- Drives the screw that raises a drone's landing leg, from a small gearmotor.
- Shaft: 4 mm, with a flat 0.5 mm deep. It stands 15 mm out of the motor block's face, which is the datum.
- Mating wheel: 42 teeth, module 0.5, 20 degree pressure angle. Its axis is parallel, 22.1 mm away, and its teeth lie 6.5 to 9.5 mm from the datum.
- Torque up to 0.045 N m, speed up to 570 rpm, a few seconds at a time. Landing shocks don't reach the gears.
- Side plates stand 13 mm either side of the shaft's axis.
- Greased but open to dust.
- The gear must come off for repair.
- Yearly need: 600.

The centre distance settles the tooth count. 46 and 42 teeth at module 0.5 need 22.0 mm, and the remaining 0.1 mm keeps dirty teeth from binding. The gear is 24 mm over its tips, which leaves 1 mm to each side plate.

Tooth load is 0.045 / 0.0115 = 3.9 N. On a 3 mm face that bends the teeth at about 7 MPa, so steel would only add mass. I use 7075-T6, turned and hobbed, then hard anodised, because wear in dust is the real threat.

The hub is 11 mm across and 6 mm long, well below the tooth roots, so the hob runs out freely. An M3 set screw in its middle bears on the shaft's flat. The hub's radius lets a 4 mm long screw finish flush. The 4.02 mm bore slides on by hand and off again for repair.

The part in FreeCAD (millimetres):

```python
"""Motor pinion.

z = 0 is the teeth's face on the motor's side, 6.5 mm from the motor block's face, and z points away from the motor.
GEAR_X is the distance of that same face from the drone's middle.
"""

import FreeCAD as App
import Part
from FreeCAD import Vector
from math import acos, cos, degrees, pi, radians, sin, tan

MODULE = 0.5
PINION_TEETH = 46
BACKLASH = 0.05
GEAR_X = 119.5
GEAR_T = 3
HUB_L = 6
HUB_D = 11
GEAR_BORE = 4.02
SET_SCREW_X = GEAR_X + GEAR_T + HUB_L / 2


def polar(radius, angle):
    return Vector(radius * cos(radians(angle)), radius * sin(radians(angle)), 0)


def spur_gear(teeth, phase):
    """20 degree involute teeth, then the hub, along z; the set screw lies along y."""
    pitch = MODULE * teeth / 2
    base = pitch * cos(radians(20))
    involute = lambda r: degrees(tan(acos(base / r)) - acos(base / r))
    half = lambda r: degrees((pi * MODULE / 2 - BACKLASH) / 2 / pitch) + involute(pitch) - involute(r)
    radii = (max(pitch - 1.25 * MODULE, base), pitch, pitch + MODULE)
    edges = []
    for k in range(teeth):
        middle = (k + phase) * 360 / teeth
        rise, fall = ([polar(r, middle + s * half(r)) for r in radii] for s in (-1, 1))
        edges += [
            Part.Arc(*rise).toShape(),
            Part.LineSegment(rise[-1], fall[-1]).toShape(),
            Part.Arc(*fall[::-1]).toShape(),
            Part.LineSegment(fall[0], polar(radii[0], middle + 360 / teeth - half(radii[0]))).toShape(),
        ]
    gear = Part.Face(Part.Wire(edges)).extrude(Vector(0, 0, GEAR_T))
    hub = Part.makeCylinder(HUB_D / 2, HUB_L, Vector(0, 0, GEAR_T))
    set_screw = Part.makeCylinder(3 / 2, HUB_D, Vector(0, 0, SET_SCREW_X - GEAR_X), Vector(0, 1, 0))
    return gear.fuse(hub).removeSplitter().cut(set_screw)


pinion = spur_gear(PINION_TEETH, 0)
pinion = pinion.cut(Part.makeCylinder(GEAR_BORE / 2, GEAR_T + HUB_L + 2, Vector(0, 0, -1)))

result = pinion
Part.show(result)
```
